Four of these clips hold a stripper plate of up to 0.7 kg in its ring, so we need 4,000 a year. Setters snap the plate in and pull it out by hand.

Radii are from the tool's axis, heights from the guide's lower end. Each clip has a pocket in the ring, 18 mm wide and open below, its top at 26.5 mm. The back is flat at 49.7 mm radius from 9 mm up, and 9 mm wide between its corner radii. It has an M3 thread at 22 mm; the screw's head is 5.7 mm across and 1.65 mm high. Below 9 mm the pocket opens inward to the plate. The plate's underside tapers at 35 degrees to the axis, from 99 mm diameter at 5.5 mm to 96 mm at 3.3 mm.

In use the guide's 104 mm bore surrounds the ring and must keep the clips shut. For a change the ring drops 5 mm. Expect oil, scale and 300 hits a minute.

The clip has to yield to a hand when the ring is down and be unable to open when it is up. I laser cut it from 0.4 mm spring steel and bend it.

Its 8 mm leg lies on the 9 mm flat. Flat and bore are 2.3 mm apart and the screw head takes 1.65 mm, so this strip leaves about 0.2 mm.

The nose has a 35 degree ramp to match the plate, which spreads it 0.25 mm when seated and so sits without rattle. A tail turns outward from the nose and then ends within 0.1 mm of the bore, which blocks further opening. The tail is only 1.5 mm above the guide's end, so the 5 mm drop frees it.

To let the plate pass, the nose moves 1.2 mm, 15.6 mm from the screw head's edge. That takes about 8 N and gives 1.5 x 206,000 x 0.4 x 1.2 / 15.6² = 610 MPa, which spring steel stands. Inside bend radii are 1.6 mm, four thicknesses, against cracking.

The model, in FreeCAD:

```python
"""Clip. x = 0 is the pocket's flat, 49.7 mm from the tool's axis, with +x outward; z = 0 is the guide's lower end."""

import FreeCAD as App
import Part
from FreeCAD import Vector
from math import cos, radians, sin

CLEARANCE = {3: 3.4, 4: 4.5, 12: 13}
CLIP_T = 0.4
CLIP_W = 8
CLIP_H = 26
CLIP_BEND, CLIP_SLOPE, CLIP_RAMP, CLIP_TAIL = 1.6, 35, 1.3, 1.2
CLIP_TAIL_Z = 1.5  # inside the guide's mouth, whose bore keeps the clips shut
CLIP_SCREW = 3
CLIP_SCREW_Z = 22
CLIP_ARC = CLIP_BEND + CLIP_T / 2
SLOPE = radians(CLIP_SLOPE)
CLIP_KNEE = CLIP_TAIL_Z + CLIP_BEND + CLIP_T + 2 * CLIP_ARC * sin(SLOPE) + CLIP_RAMP * cos(SLOPE)


def polar(center, r, angle):
    """The point at radius r and angle from +x about center, in the XZ plane."""
    return center + Vector(r * cos(radians(angle)), 0, r * sin(radians(angle)))


# centres of the two bends
knee = Vector(-CLIP_BEND, -CLIP_W / 2, CLIP_KNEE)
nose = polar(knee, 2 * CLIP_ARC, -CLIP_SLOPE) + Vector(-sin(SLOPE), 0, -cos(SLOPE)) * CLIP_RAMP


def side(knee_r, nose_r):
    """One long side of the strip: its top end, its tail end and its edges."""
    k1, k2, k3 = [polar(knee, knee_r, a) for a in (0, -CLIP_SLOPE / 2, -CLIP_SLOPE)]
    start = 180 - CLIP_SLOPE
    n1, n2, n3 = [polar(nose, nose_r, a) for a in (start, (start + 270) / 2, 270)]
    top = Vector(k1.x, k1.y, CLIP_H)
    tail = n3 + Vector(CLIP_TAIL, 0, 0)
    edges = [
        Part.LineSegment(top, k1).toShape(),
        Part.Arc(k1, k2, k3).toShape(),
        Part.LineSegment(k3, n1).toShape(),
        Part.Arc(n1, n2, n3).toShape(),
        Part.LineSegment(n3, tail).toShape(),
    ]
    return top, tail, edges


top_a, tail_a, edges_a = side(CLIP_BEND, CLIP_BEND + CLIP_T)
top_b, tail_b, edges_b = side(CLIP_BEND + CLIP_T, CLIP_BEND)
tail_end = Part.LineSegment(tail_a, tail_b).toShape()
top_end = Part.LineSegment(top_b, top_a).toShape()

# down one side, across the tail, back up the other side and across the top
profile = Part.Wire(edges_a + [tail_end] + edges_b[::-1] + [top_end])
clip = Part.Face(profile).extrude(Vector(0, CLIP_W, 0))

hole = Part.makeCylinder(
    CLEARANCE[CLIP_SCREW] / 2, CLIP_T + 2, Vector(-1, 0, CLIP_SCREW_Z), Vector(1, 0, 0)
)
result = clip.cut(hole)
Part.show(result)
```
